This plate closes a 90 mm air cylinder and carries two switches that watch the piston. Datum: its underside; +x points along a 19 mm wide cable slot in the plate above.

It sits in a 110 H7 recess, 6 mm deep, and is held down by a second recess, 110 mm across, whose ceiling is 10.15 mm up and has a 46 mm hole. The robot's face lies 48 mm up. A 4 mm dowel stands 5 mm high at radius 49.5, 180°. Lock air, up to 7 bar, arrives from a 4 mm hole at radius 49.5, 295°, and must reach the piston's top while the piston rests against your plate.

An 8 mm shaft on the piston rises through the centre. Its 12 mm collar spans 33 to 36 mm up and travels 20.5 mm down. The M8x1 switches, with 16 mm washers, look at it along x from 0.5 mm away, one for each state: 35 mm up for unlocked, and about 19 mm up for locked. Locked on a tool, the collar stops 15 mm down. With no tool, or a worn-out lock, it runs on to the end of its travel, and both switches must then be off.

The cylinder's cover and the switch tower are one piece, so the switches keep their height above the piston. It is turned from 6061-T6 bar; flats and air channel are milled, and the switch holes tapped in a jig.

The disc is 10 mm thick. A shallow pool underneath, 76 mm across and 2 mm deep, lets lock air press on most of the piston from the start; a 5.6 mm wide channel feeds it from the inlet. Grooves for one O-ring round the rim and one round the shaft keep the air in.

The tower is 38 mm across to pass the 46 mm hole, and 44 mm high, 4 mm short of the robot. Its 17.5 mm bore clears the collar and ends 11.5 mm up, 1 mm below the collar's lowest place. Flats 31 mm apart seat the washers and leave 6.75 mm of thread. The switches stand at 19 and 35.2 mm, just far enough apart for both washers.

CAD program (CadQuery, mm):

```python
"""Sensor plate. Closes the cylinder, and carries the switches in its tower; its x points along the slot."""

from math import cos, radians, sin, tan
import cadquery as cq

M8_FINE = (8, 1)
EDGE = 0.3
BREAK = 0.5
PILOT_PLAY = 0.04  # a spigot is this much under its H7 recess; both are masked while the rest is anodised
SLOT_AT = -15
LOCK_AT = 280
RISER_R = 49.5
CHANNEL_W, CHANNEL_H, POOL_D = 5.6, 2, 76  # under the sensor plate
GLAND_PLAY = 0.2
COVER_D = 110
COVER_H = 10
KEY_D = 4
KEY_PLAY = 0.3
COVER_KEY_AT = 165
COVER_KEY_DEEP = 6
COVER_SEAL = (106, 2.5, 2, 3.15)
SHAFT_SEAL = (8, 2, 1.65, 2.65)
COVER_SEAL_Z, SHAFT_SEAL_Z = 2.7, 6  # in the sensor plate
TOWER_D, TOWER_FLATS, TOWER_H, TOWER_BORE = 38, 31, 44, 17.5
TOWER_FLOOR, FLAT_FROM = 11.5, 10.5
SHAFT_D = 8
SWITCH_Z = (19, 35.2)  # locked and unlocked


def slope(angle):
    return tan(radians(angle))


def polar(r, angle):
    return r * cos(radians(angle)), r * sin(radians(angle))


def drill_up(r, angle, d, depth, mouth, point=140):
    """A hole from below, with a 90 degree mouth and the drill's point."""
    points = [(0, 0), (mouth / 2, 0), (d / 2, (mouth - d) / 2), (d / 2, depth),
              (0, depth + d / 2 / slope(point / 2))]
    return (cq.Workplane("XZ", origin=(*polar(r, angle), 0))
            .polyline(points).close().revolve(360, (0, 0, 0), (0, 1, 0)))


def groove(seal, z, side):
    """The ring that cuts an O-ring's groove; side is 1 in a shaft and -1 in a bore."""
    bore, _, depth, width = seal
    return (cq.Workplane("XY", origin=(0, 0, z - width / 2))
            .circle((bore + 2 * depth + (side > 0)) / 2)
            .circle((bore - (side < 0)) / 2)
            .extrude(width))


COVER_R = (COVER_D - PILOT_PLAY) / 2
COVER_OUTSIDE = [(COVER_R - BREAK, 0), (COVER_R, BREAK), (COVER_R, COVER_H - BREAK), (COVER_R - BREAK, COVER_H),
                 (TOWER_D / 2, COVER_H), (TOWER_D / 2, TOWER_H - EDGE), (TOWER_D / 2 - EDGE, TOWER_H)]
GUIDE_R = (SHAFT_D + GLAND_PLAY) / 2
COVER_INSIDE = [(TOWER_BORE / 2 + EDGE, TOWER_H), (TOWER_BORE / 2, TOWER_H - EDGE), (TOWER_BORE / 2, TOWER_FLOOR),
                (GUIDE_R + BREAK, TOWER_FLOOR), (GUIDE_R, TOWER_FLOOR - BREAK), (GUIDE_R, CHANNEL_H),
                (POOL_D / 2, CHANNEL_H), (POOL_D / 2, 0)]
CHANNEL_ENDS = POOL_D / 2 - CHANNEL_W / 2, RISER_R - 0.5

flat_w = (TOWER_D + 2 - TOWER_FLATS) / 2
flat_x = (TOWER_FLATS + flat_w) / 2
flats = (
    cq.Workplane("XY", origin=(0, 0, FLAT_FROM))
    .pushPoints([(-flat_x, 0), (flat_x, 0)])
    .rect(flat_w, TOWER_D)
    .extrude(TOWER_H)
)

channel = (
    cq.Workplane("XY")
    .transformed(rotate=(0, 0, LOCK_AT - SLOT_AT))
    .center(sum(CHANNEL_ENDS) / 2, 0)
    .slot2D(CHANNEL_ENDS[1] - CHANNEL_ENDS[0] + CHANNEL_W, CHANNEL_W)
    .extrude(CHANNEL_H)
)

plate = (
    cq.Workplane("XZ")
    .polyline(COVER_OUTSIDE + COVER_INSIDE).close()
    .revolve(360, (0, 0, 0), (0, 1, 0))
    .cut(groove(COVER_SEAL, COVER_SEAL_Z, 1))
    .cut(groove(SHAFT_SEAL, SHAFT_SEAL_Z, -1))
    .cut(flats)
    .copyWorkplane(cq.Workplane("YZ", origin=(TOWER_FLATS / 2, 0, 0)))
    .pushPoints([(0, z) for z in SWITCH_Z])
    .cskHole(M8_FINE[0], M8_FINE[0] + 2 * EDGE, 90, depth=TOWER_FLATS / 2)
    .cut(channel)
    .cut(drill_up(RISER_R, COVER_KEY_AT - SLOT_AT, KEY_D + KEY_PLAY, COVER_KEY_DEEP,
                  mouth=KEY_D + KEY_PLAY + 2 * EDGE))
)

result = plate
```
